At the front of a small underwater camera, an acrylic window of 34 mm diameter and 8 mm thickness lies on the end of an aluminium housing, over an O-ring. This part holds it there. The housing has an outside thread M38 × 1.5, which runs from 1 to 12 mm behind the window's inner face.

At depth the sea itself presses the window on. In air the part must close the O-ring, which takes about 300 N. The camera needs a clear view 28 mm across at the window, without corners that cut into a wide picture. It is taken off by hand for cleaning, in salt water service, and 20 are made a year.

The load is small, so the view and the thread set the shape. A lip 3 mm thick leaves a 30 mm opening and covers 2 mm of the window's rim all round. Under 300 N it shears with about 1 MPa. The opening flares at 45° to 33 mm at the front, to keep out of the picture.

Behind the lip, a pocket of 34.4 mm centres the window with 0.2 mm of play. Then comes a 3 mm relief for the threading tool, and 12 mm of thread to match the housing.

Over the thread a wall of 4 mm gives an outside diameter of 46 mm, a plain rim to grip by hand. Its front edge is rounded and its rear edge bevelled. The part is 23 mm long and is turned from the same 6061-T6 as the housing, bored and threaded from behind in one setting, and anodised.

The part in build123d (millimetres):

```python
"""Pilot bezel. Its front face lies on z = 0 and looks along +z; the window's inner face lies at z = -11."""

from collections import namedtuple
from build123d import *

Housing = namedtuple("Housing", "body barrel bezel lip window thick bore length floor tail cord cone throat screw pitch port anode")
PILOT = Housing(body=38, barrel=38, bezel=46, lip=3, window=34, thick=8, bore=26, length=58, floor=12, tail=32, cord=1.5, cone=0, throat=0, screw=2, pitch=19, port=-5.5, anode=(10, 0))
BEZEL_GRIP = 12


def half_section(outside, inside=None):
    """The section of a turned piece. Both lists run down the axis as (diameter, z); a third number is the radius of an arc to that point."""
    inside = inside or [(0, outside[0][1]), (0, outside[-1][1])]
    ring = [*outside, *inside[::-1]]
    with BuildSketch(Plane.XZ, mode=Mode.PRIVATE) as section:
        with BuildLine():
            for a, b in zip(ring, ring[1:] + ring[:1]):
                ends = (a[0] / 2, a[1]), (b[0] / 2, b[1])
                if len(b) == 3:
                    RadiusArc(*ends, b[2])
                elif ends[0] != ends[1]:
                    Line(*ends)
        make_face()
    return section.sketch


def seat_z(h):
    return -h.lip - h.thick


def bezel_outside(h):
    return [(h.bezel - 4, 0), (h.bezel, -2, 2), (h.bezel, seat_z(h) - BEZEL_GRIP + 2), (h.bezel - 4, seat_z(h) - BEZEL_GRIP)]


def bezel_inside(h):
    seat = seat_z(h)
    return [(h.bore + 7, 0), (h.bore + 4, -1.5), (h.bore + 4, -h.lip), (h.window + 0.4, -h.lip), (h.window + 0.4, seat + 3), (h.body + 0.4, seat + 3), (h.body + 0.4, seat),
            (h.body, seat), (h.body, seat - BEZEL_GRIP + 0.5), (h.body + 1, seat - BEZEL_GRIP)]


outside = bezel_outside(PILOT)
inside = bezel_inside(PILOT)

with BuildPart() as piece:
    revolve(half_section(outside, inside), Axis.Z)

result = piece.part
```
